At each stern corner of the tool skid under an underwater vehicle, an upright backs a bumper block against knocks of 5 kN from astern. It stands between two 50 mm square cross members, 340 mm apart; the block is 25 mm thick and 100 mm high, its middle is 200 mm above the lower member, and two M8 screws pass through it, 28 mm above and below that middle, with 8 mm of thread left beyond it. The skid dives to 4500 m, and two uprights are needed a year.

A nut can't be reached inside a closed section, so the wall itself must hold the screws. That sets the stock: a 50 × 50 box with 8 mm walls gives M8 one diameter of thread, where a 5 mm wall would give only four turns.

The knock then costs little. With 5 kN at 200 mm of a 340 mm span, the bending moment is at most 0.41 kN·m. Over 16.4 cm³ that is 25 MPa, easy for welded 6061.

Fifty millimetres also matches the cross members, so the faces lie flush for the welds. The post is sawn at 340 mm and tapped at 172 and 228 mm from its foot. Flood holes of 13 mm go through front and back at 60 and 280 mm, clear of the block, which covers 150 to 250 mm.

The part in build123d (millimetres):

```python
"""Bumper post. It lies along x with its foot at x = 0; z points astern, to the bumper block."""

import math
from build123d import *

FLOOD_D, FLOOD_IN = 13, 60  # every closed section floods through a hole near each end, or the sea would crush it
SKID_H = 440
SKID_BAR = (50, 50, 5)
TAPPED_BAR = (50, 50, 8)
BUMPER_Z = 250
BUMPER_SCREWS = [(0, -28), (0, 28)]
DOWN = (Align.CENTER, Align.CENTER, Align.MAX)


def top(z):
    return Plane.XY.offset(z)


def outline(points, plane=Plane.XY):
    """A closed sketch. A third number at a corner is its radius, or its chamfer if negative."""
    turning = sum(a[0] * b[1] - b[0] * a[1] for a, b in zip(points, points[1:] + points[:1]))
    with BuildSketch(plane) as sketch:
        with BuildLine():
            Polyline(*[p[:2] for p in (points if turning > 0 else points[::-1])], close=True)
        make_face()
        for u, v, *size in points:
            if size:
                corner = sketch.vertices().sort_by_distance((u, v, 0))[0]
                fillet(corner, size[0]) if size[0] > 0 else chamfer(corner, -size[0])
    return sketch.sketch


def block(x, y, z, mode=Mode.ADD):
    with Locations((x[0], y[0], z[0])):
        Box(x[1] - x[0], y[1] - y[0], z[1] - z[0], align=Align.MIN, mode=mode)


def drill(d, depth, points=((0, 0),), face=Plane.XY):
    with Locations(face), Locations(*points):
        Cylinder(d / 2, depth, align=DOWN, mode=Mode.SUBTRACT)


def sawn(section, start, end, mitres=(0, 0)):
    """A length of stock along x: (width, height) or (width, height, wall)."""
    w, h, *wall = section
    a, b = (math.tan(math.radians(m)) * w / 2 for m in mitres)
    extrude(outline([(start - a, -w / 2), (end - b, -w / 2), (end + b, w / 2), (start + a, w / 2)]), h / 2, both=True)
    if wall:
        block((start - 2 * w, end + 2 * w), (wall[0] - w / 2, w / 2 - wall[0]), (wall[0] - h / 2, h / 2 - wall[0]), Mode.SUBTRACT)


def flooded(section, start, end, mitres=(0, 0), inset=FLOOD_IN):
    sawn(section, start, end, mitres)
    drill(FLOOD_D, section[1], [(start + inset, 0), (end - inset, 0)], top(section[1] / 2))


SKID_POST_H = SKID_H - 2 * SKID_BAR[1]
start = 0
end = SKID_POST_H
mitres = (0, 0)
holes = [BUMPER_Z - SKID_BAR[1] + z for _, z in BUMPER_SCREWS]

with BuildPart() as bar:
    flooded(TAPPED_BAR if holes else SKID_BAR, start, end, mitres)
    if holes:
        drill(8, TAPPED_BAR[2], [(x, 0) for x in holes], top(SKID_BAR[1] / 2))

result = bar.part
```
